One side of a tilting work table is driven; the other turns in a support bearing. Design the shaft that joins the table's side plate to that bearing. Lengths run outward from the floor of the plate's recess.

- Side plate: recess 166.06 mm across and 5 deep, with twelve 11 mm holes on a 140 circle, open from the far side.
- A fixed tower plate stands from 15 to 35 mm, with a 120 mm hole.
- Bearing: self-aligning, 70 × 125 × 31, its inner ring from 79 to 110 mm. The ring must not creep on the shaft.
- A cable bundle about 20 mm thick passes along the axis and twists by 95° either way.
- Radial load at the bearing: 2 kN steady, 33 kN when the table is driven onto its stop.
- 200 a year, in a dusty workshop.

The shaft needs a wide flange at one end and a bearing seat at the other, both on one axis, so it is turned from C45 hollow bar.

The flange is 165.96 across and centres in the recess with 0.1 play. At 12 thick it stays 3 clear of the tower plate. Six M10 threads go right through it, for screws from the far side, using every second hole.

An 80 mm body leads to the bearing and ends in a 5 mm shoulder at 79. The seat is 70.02 mm, so the inner ring sits tight and any float is left to the outer ring. The shaft ends at 123.

The 52 mm bore gives the cables room to twist and leaves a 9 mm wall under the bearing. At the flange, 33 kN × 82.5 mm over 41,300 mm³ is 66 MPa, low for this steel.

The model, in FreeCAD:

```python
"""Tilt trunnion."""

import math
import FreeCAD as App
import Part
from FreeCAD import Vector

PLAY = 0.04  # off the diameter of every pilot
LEAD = 0.6  # lead-in chamfer

OUTPUT_D = 166
OUTPUT_SCREWS = (140, 12, 10)  # circle, count, size

TILT_BEARING = (70, 125, 31)
TILT_BEARING_Z = 44

FLANGE = 12
SHOULDER = 35 + TILT_BEARING_Z
END = 123

pilot_r = (OUTPUT_D - PLAY) / 2
shaft_r = 80 / 2
seat_r = (TILT_BEARING[0] + 0.02) / 2  # m6
bore_r = 52 / 2

# Corners (radius, z); every edge that stands out has a lead-in
corners = [
    (pilot_r - LEAD, 0),
    (pilot_r, LEAD),
    (pilot_r, FLANGE - LEAD),
    (pilot_r - LEAD, FLANGE),
    (shaft_r, FLANGE),
    (shaft_r, SHOULDER - LEAD),
    (shaft_r - LEAD, SHOULDER),
    (seat_r, SHOULDER),
    (seat_r, END - LEAD),
    (seat_r - LEAD, END),
    (bore_r + LEAD, END),
    (bore_r, END - LEAD),
    (bore_r, LEAD),
    (bore_r + LEAD, 0),
]
points = [Vector(r, 0, z) for r, z in corners]
half = Part.Face(Part.makePolygon(points + points[:1]))
trunnion = half.revolve(Vector(0, 0, 0), Vector(0, 0, 1), 360)

# Every other screw of the output has a tapped hole through the flange
circle, count, size = OUTPUT_SCREWS
holes = []
for k in range(0, count, 2):
    angle = math.radians(360 * k / count)
    spot = Vector(circle / 2 * math.cos(angle), circle / 2 * math.sin(angle), -1)
    holes.append(Part.makeCylinder(size / 2, FLANGE + 2, spot))
trunnion = trunnion.cut(holes)

result = trunnion
Part.show(result)
```
